- Keeps a plush cat's hard body case from being felt through the coat, and softens falls from 0.85 m. 20,000 a year.
- Datum: x left from the middle plane; y rearward, z up from the floor.
- Coat's inside, half width: 83 at y = -32, 77 at 8, 73 at 45, 82 at 123. Spine falling from z = 127 at y = 0 to 118 at y = 105.
- Case: x up to 45, y from -117 to 161, z from 4.5 to 111; the padding is taped to it.
- The right-hand padding meets it along the spine.
- Bonded polyester wadding, taped to the case, lies ahead of y = -87 and has to stay there.
- Keep free: the neck's cloth in front, the tail round (188, 65), 50 across, the belly below z = 10, and a hind leg 42 thick, lying from y = 129 forward to 21 on the floor.
- Load: stroking hand 20 N, hugs.

There are 28 mm or more between case and coat at the flank. Solid foam would fill them, but it would be heavy and stiff; loose filling would wander. I make a shell, 5 mm thick, that follows the coat's inside and stands on the case with four cross ribs, 5 mm thick at the middle plane and about 6.5 at the flank. A hand then presses on a soft skin, and in a fall the ribs buckle first.

At the front a wall, about 5 mm thick at the middle plane and 7.5 at the flank, closes the shell up to z = 68 and backs the wadding ahead of it. Above the wall the shell is open to the front for about 35 mm, so it would not hold loose filling; there the wadding stays in place by its own bond and its tape.

The shape curves both ways, so cutting it from sheet would mean many glued pieces. It is foamed in a shut mould from a weighed charge. The openings for neck, belly, tail (about 57 mm) and hind leg (up to about 6 mm of room round it) widen by 1° toward the middle plane, so that the piece comes off its core. Its inside is cut to the case's own shape, which also locates it.

CAD program (CadQuery, mm):

```python
"""Left padding."""

import math
import cadquery as cq

NECK_Y, NECK_Z = -108, 118          # the turn and nod axes cross here
NECK_LEAN = 30                      # the turn axis leans forward, so the head rolls as it turns
TAIL_ROOT, TAIL_DROP = 230, 194     # root of the tail, behind and below the neck in the neck's frame
NECK = cq.Location((0, NECK_Y, NECK_Z), (1, 0, 0), NECK_LEAN)       # Z is the turn axis, Y is parallel to the tail axis
CLOTH = 1.5
FAR, STRIP = 600, 8                 # beyond the product; points across one strip of a loft
SEAM = 0.03                         # each panel stops this short of the middle
MANE_HEM = -18
TRUNK_ROWS = [
    (-63, 149, -155, 95, 54, 0.5, 2, 2),
    (-58, 147, -157, 90, 57, 0.5, 2, 2),
    (-51, 144, -158, 74, 66, 0.5, 2.1, 2),
    (-44, 142, -157, 56, 75, 0.47, 2.3, 1.9),
    (-38, 140, -153, 33, 82, 0.43, 2.4, 1.7),
    (-32, 138, -130, 28, 86, 0.31, 2.4, 2),
    (-26, 136, -104, 25, 89, 0.2, 2.3, 2.6),
    (-21, 134, -92, 10, 90, 0.18, 2.3, 3.2),
    (-15, 132, -76, 1, 90, 0.18, 2.3, 3.5),
    (-2, 129, -42, 0, 85, 0.25, 2.3, 3.5),
    (18, 125, 0, 0, 79, 0.42, 2.4, 2.8),        # from here to the tail
    (45, 122, 45, 0, 75, 0.55, 2.4, 2.4),
    (78, 121, 100, 0, 78, 0.55, 2.5, 2.4),
    (105, 120, 140, 0, 84, 0.47, 2.6, 2.6),
    (140, 112, 174, 3, 78, 0.4, 2.5, 2.8),
    (163, 97, 193, 22, 53, 0.45, 2.2, 2.4),
    (176, 85, 199, 46, 23, 0.5, 2, 2),
    (182, 83, 202, 48, 19, 0.5, 2, 2)]
PAD_AT = 66
HIND_LEG_ROOT = (71, 108)
HIND_LEG_R = 21
PADDING, PADDING_RIBS, PADDING_HEM, PADDING_TAIL_D, LEG_ROOM = 5, (-36, -4, 56, 116), 14, 54, 7     # the foam under the coat
BREAST_BACK = -87
BREAST_WALL_TOP = 68
DRAFT, SHELL_DRAFT = 0.6, 1


def polar(radius, degrees, about=(0, 0)):
    return about[0] + radius * math.cos(math.radians(degrees)), about[1] + radius * math.sin(math.radians(degrees))


TRUNK_HALF, TRUNK_R, TRUNK_EDGE, TRUNK_FLOOR = 45, 22, 19, 4.5
NECK_FACET, TAIL_FACET = -36, 190   # in the neck's frame


def from_neck(y, z):
    return tuple((NECK * cq.Location((0, y, z))).toTuple()[0])[1:]


TRUNK_CASE = [(*centre, TRUNK_R) for centre in (
    (-45, TRUNK_FLOOR + TRUNK_R), (from_neck(TAIL_FACET - TRUNK_R, -202.7)[0], TRUNK_FLOOR + TRUNK_R), from_neck(TAIL_FACET - TRUNK_R, -140),
    from_neck(42, NECK_FACET - TRUNK_R), from_neck(-18, NECK_FACET - TRUNK_R))]


def spread(rows, count, sizes):
    """Rows at even steps of their first sizes, on curves that pass through the given rows and never overshoot them."""
    steps = [math.dist(a[:sizes], b[:sizes]) for a, b in zip(rows, rows[1:])]
    rates = [[(v - u) / h for u, v in zip(a, b)] for a, b, h in zip(rows, rows[1:], steps)]
    slopes = [rates[0], *([2 * p * q / (p + q) if p * q > 0 else 0 for p, q in zip(a, b)] for a, b in zip(rates, rates[1:])), rates[-1]]
    out = []
    for i in range(count):
        s, k = i * sum(steps) / (count - 1), 0
        while k < len(steps) - 1 and s > steps[k]:
            s, k = s - steps[k], k + 1
        t, h = s / steps[k], steps[k]
        out.append([(1 + 2 * t) * (1 - t) ** 2 * a + t * (1 - t) ** 2 * h * p + t * t * (3 - 2 * t) * b + t * t * (t - 1) * h * q
                    for a, b, p, q in zip(rows[k], rows[k + 1], slopes[k], slopes[k + 1])])
    return out


def half_ring(top, bottom, half_width, count, widest=0.5, above=2, below=2):
    """Evenly spaced points on the +X half of a plane section, from its bottom (y, z) to its top. Fullness 2 is an ellipse."""
    def point(turn):
        across, up = math.sin(turn), -math.cos(turn)
        power, reach = (above, 1 - widest) if up > 0 else (below, widest)
        r = (abs(across) ** power + abs(up) ** power) ** (-1 / power)
        y, z = (b + (widest + reach * r * up) * (t - b) for t, b in zip(top, bottom))
        return half_width * r * across, y, z
    fine = [point(math.radians(degree)) for degree in range(181)]
    run = [0]
    for a, b in zip(fine, fine[1:]):
        run.append(run[-1] + math.dist(a, b))
    ring = []
    for k in range(count + 1):
        s = run[-1] * k / count
        i = min(sum(r <= s for r in run), 180) - 1
        ring.append(cq.Vector(*point(math.radians(i + (s - run[i]) / (run[i + 1] - run[i])))))
    return ring


def mirrored(point):
    return cq.Vector(-point.x, point.y, point.z)


def lifted(rings, height):
    """The half rings moved outward along the surface's normals by height. A small end ring is a pole, and moves along its axis."""
    def normals(i):
        ring, before, after = rings[i], rings[max(i - 1, 0)], rings[min(i + 1, len(rings) - 1)]
        around = [mirrored(ring[1]), *ring, mirrored(ring[-2])]
        ways = [(after[j] - before[j]).cross(around[j + 2] - around[j]).normalized() for j in range(len(ring))]
        pole = i in (0, len(rings) - 1) and (ring[0] - ring[-1]).Length < 5
        return [(ways[0] + ways[-1]).normalized()] * len(ring) if pole else ways
    outward = math.copysign(1, sum(way.x for way in normals(len(rings) // 2)))
    return [[p + way * (outward * height) for p, way in zip(ring, normals(i))] for i, ring in enumerate(rings)]


def skin(rings, inset=0.0):
    """The solid lofted through the half rings and their mirror images, that far under their surface."""
    sections = []
    for i, ring in enumerate(lifted(rings, -inset)):
        if i in (0, len(rings) - 1):                # the end sections are plane
            start, slope = ring[0], (ring[-1] - ring[0]).normalized()
            ring = [cq.Vector(p.x, 0, 0) + start + slope * (p - start).dot(slope) for p in ring]
        around = [mirrored(ring[1]), *ring, mirrored(ring[-2])]
        stops = [*range(0, len(ring) - STRIP // 2, STRIP), len(ring) - 1]
        edges = []
        for a, b in zip(stops, stops[1:]):
            tangents = [(around[k + 2] - around[k]) * share for k, share in ((a, 0.5), (b, 0.49))]
            edges.append(cq.Edge.makeSpline(ring[a:b + 1], tangents=tangents, parameters=list(range(b - a + 1)), scale=False))
        sections.append(cq.Wire.assembleEdges([*edges, *(edge.mirror("YZ") for edge in reversed(edges))]))
    return cq.Solid.makeLoft(sections)


def post(at, d, tip, root, draft=DRAFT):
    """A core pin along X, d across at its tip and growing toward its root."""
    length = abs(root - tip)
    return cq.Solid.makeCone(d / 2, d / 2 + length * math.tan(math.radians(draft)), length,
                             cq.Vector(tip, *at), cq.Vector(math.copysign(1, root - tip), 0, 0))


def rib(y, z, tip, root, draft=DRAFT):
    """A rib along X, between those limits at its tip and growing toward its root."""
    width, height = y[1] - y[0], z[1] - z[0]
    grown = 2 * abs(root - tip) * math.tan(math.radians(draft))
    return (
        cq.Workplane("YZ", origin=(tip, sum(y) / 2, sum(z) / 2))
        .rect(width, height)
        .workplane(offset=root - tip)
        .rect(width + grown, height + grown)
        .loft(ruled=True)
    )


def about(middle, width):
    return middle - width / 2, middle + width / 2


def belt(circles, x=0.0):
    """The outline of a belt laid anticlockwise round the circles (y, z, radius), at that x."""
    ways = [math.degrees(math.atan2(b[1] - a[1], b[0] - a[0]) - math.acos((a[2] - b[2]) / math.dist(a[:2], b[:2]))) for a, b in zip(circles, circles[1:] + circles[:1])]
    arcs = [[polar(r, start + (end - start) % 360 * share, (y, z)) for share in (0, 0.5, 1)] for (y, z, r), start, end in zip(circles, ways[-1:] + ways, ways)]
    outline = cq.Workplane("YZ", origin=(x, 0, 0)).moveTo(*arcs[0][0])
    for arc, after in zip(arcs, arcs[1:] + arcs[:1]):
        outline = outline.threePointArc(arc[1], arc[2]).lineTo(*after[0])
    return outline.close()


def trunk_body():
    """The left half of the trunk case, solid."""
    return belt(TRUNK_CASE).extrude(TRUNK_HALF, taper=SHELL_DRAFT).faces(">X").edges().fillet(TRUNK_EDGE)


def padding_body(inset):
    rings = [half_ring(r[0:2], r[2:4], r[4], 24, *r[5:]) for r in spread(TRUNK_ROWS, 36, 5)]
    return cq.Workplane(obj=skin(rings, CLOTH + inset))


def padding_openings():
    """For the neck, the chest, the tail, the belly and the hind leg; all widen toward the middle."""
    out, y, r = TRUNK_HALF * 2 + 10, HIND_LEG_ROOT[1], HIND_LEG_R + LEG_ROOM
    neck = rib((-FAR, FAR), (MANE_HEM - PADDING, FAR), out, -1, SHELL_DRAFT).val().moved(NECK)
    tail = post(from_neck(TAIL_ROOT, -TAIL_DROP), PADDING_TAIL_D, out, -1, SHELL_DRAFT)
    chest = rib((-FAR, BREAST_BACK), (-FAR, FAR), out, -1, SHELL_DRAFT)
    leg = belt([(y, -FAR / 10, r), (y, HIND_LEG_R, r), (y - PAD_AT, HIND_LEG_R, r), (y - PAD_AT, -FAR / 10, r)], -1).extrude(out + 1, taper=SHELL_DRAFT)
    belly = rib((-FAR, FAR), (-FAR, PADDING_HEM), out, -1, SHELL_DRAFT)
    return [cq.Workplane(obj=neck), cq.Workplane(obj=tail), chest, leg, belly]


def make_left_padding():
    """A foam shell under the coat, whose ribs and front wall stand on the trunk case."""
    hollow = padding_body(PADDING)
    for y in PADDING_RIBS:
        hollow = hollow.cut(rib(about(y, PADDING), (-FAR, FAR), -1, FAR / 4))
    hollow = hollow.cut(rib((-FAR, BREAST_BACK + PADDING + 2), (-FAR, BREAST_WALL_TOP), -1, FAR / 4))

    left = cq.Workplane("XY").box(FAR, 2 * FAR, 2 * FAR, centered=(False, True, True)).translate((SEAM, 0, 0))
    padding = padding_body(0).intersect(left)
    for tool in (hollow, trunk_body(), *padding_openings()):
        padding = padding.cut(tool)
    return padding


result = make_left_padding()
```
